- Closes the free end of a cymbal stand's boom, so that its edge can't cut hands, bags or drum shells.
- The boom is a steel tube of 15.9 mm with a sawn, powder-coated end. Datum: that end.
- The nearest other part on the tube is a screw head that starts 80 mm from the datum.
- It goes on by hand, after the boom has been passed through its holder.
- No working load, but it must stay on when the boom is pulled about by its tail.
- Indoors. 20,000 a year.

Nothing loads this piece except hands, so it only has to cushion an edge and stay put. A moulded rubber cup does both without glue.

The bore is 15.5 mm, 0.4 mm under the tube, and grips it over 12 mm. The stretch holds it, and it can still be pushed on by hand. The outside is 20.5 mm at the rim, which leaves a 2.5 mm wall, and tapers by 1 degree to the closed end.

The floor over the sawn edge is 2 mm thick, with a 2.5 mm radius round the outside so that it doesn't catch in a bag. The cup pulls straight off its core, with the parting line at the rim.

The part in FreeCAD (millimetres):

```python
"""Tail cap. Stretched over the boom's sawn end."""

import math

import FreeCAD as App
import Part
from FreeCAD import Vector

TUBE_D = 15.9
DRAFT = 1
WALL = 2.5
SQUEEZE = 0.4  # the bore is so much smaller than the tube
CAP_D, CAP_L, CAP_FLOOR = 20.5, 12, 2

floor_r = CAP_D / 2 - (CAP_L + CAP_FLOOR) * math.tan(math.radians(DRAFT))

body = Part.makeCone(floor_r, CAP_D / 2, CAP_L + CAP_FLOOR, Vector(0, 0, -CAP_FLOOR))
floor_edges = [e for e in body.Edges if e.BoundBox.ZMax < 0]
body = body.makeFillet(WALL, floor_edges)

bore = Part.makeCylinder((TUBE_D - SQUEEZE) / 2, CAP_L)
result = body.cut(bore)

Part.show(result)
```
